To drive a 1:10 model-car wheel from a gearmotor, this part joins a 3.96 mm shaft to the wheel's hexagon socket. Distances run outwards from the motor bracket's face: the shaft reaches 9 mm and has a flat, 1.5 mm from its axis, over its last 8 mm, while a clip on it ends at 0.25 mm. The wheel's socket is 12.15 mm across flats and 5 mm deep with its floor at 19 mm, and an M4 × 10 screw comes through the 2.5 mm floor to hold the wheel on. It passes 0.3 N·m and 25 N acting at 22.5 mm, must come off with a hand key, and is needed 6,000 times a year.

The hexagon is the standard 12 mm, so the part starts as 12 mm hexagon brass bar and is turned from both ends. Brass cuts and taps easily. Nickel plating finishes it.

It runs from 1 mm off the bracket to the socket's floor, which makes it 18 mm long. That holds 8 mm of shaft, 7.5 mm of M4 thread and 2.5 mm between shaft and screw. The hexagon is 7 mm long, 2 mm more than the socket, so the wheel seats on the end face.

The neck is 11.5 mm across with 24 straight flutes. Two M3 set screws, 90° apart, sit 4 mm from its end, at the middle of the shaft's grip. One bears on the flat and passes the torque, the other on the round and takes up the play. The neck is thick enough to sink both.

CAD program (CadQuery, mm):

```python
"""Coupler. z = 0 is the neck's end, 1 mm off the bracket's face; z points outwards, to the wheel."""

from math import cos, pi
import cadquery as cq

LEAD_IN = 0.3
SHAFT_BORE = 4
HEX_AF = 12
COUPLER_L = 18
HEX_L = 7
COUPLER_D = 11.5
FLUTES, FLUTE_DEPTH, FLUTE_L = 24, 0.25, 10  # straight knurl on the neck
SET_AT = 4
SET_D = 3
SET_ANGLES = (0, 90)
COUPLER_EDGE = 0.5


def section(points):
    """A half section (radius, height), to be revolved about z."""
    return cq.Workplane("XZ").polyline(points).close()


r, edge, corner = COUPLER_D / 2, COUPLER_EDGE, HEX_AF / 2 / cos(pi / 6)
neck, bore = COUPLER_L - HEX_L, SHAFT_BORE / 2
turned = section([(bore + LEAD_IN, 0), (r - edge, 0), (r, edge), (r, neck), (corner + 1, neck), (corner + 1, COUPLER_L - 2),
                  (corner - 1, COUPLER_L), (bore + LEAD_IN, COUPLER_L), (bore, COUPLER_L - LEAD_IN), (bore, LEAD_IN)]).revolve(360, (0, 0), (0, 1))
coupler = cq.Workplane("XY").polygon(6, 2 * corner).extrude(COUPLER_L).intersect(turned)

flute = (
    cq.Workplane("XY")
    .polyline([(0, 0), (2 * FLUTE_DEPTH, -3 * FLUTE_DEPTH), (2 * FLUTE_DEPTH, 3 * FLUTE_DEPTH)])
    .close()
    .extrude(FLUTE_L)
)
flutes = (
    cq.Workplane("XY")
    .polarArray(r - FLUTE_DEPTH, 180 / FLUTES, 360, FLUTES)
    .eachpoint(lambda loc: flute.val().moved(loc))
)
coupler = coupler.cut(flutes)

set_hole = cq.Workplane("YZ", origin=(0, 0, SET_AT)).circle(SET_D / 2).extrude(COUPLER_D)  # M3
for angle in SET_ANGLES:
    coupler = coupler.cut(set_hole.rotate((0, 0, 0), (0, 0, 1), angle))

result = coupler
```
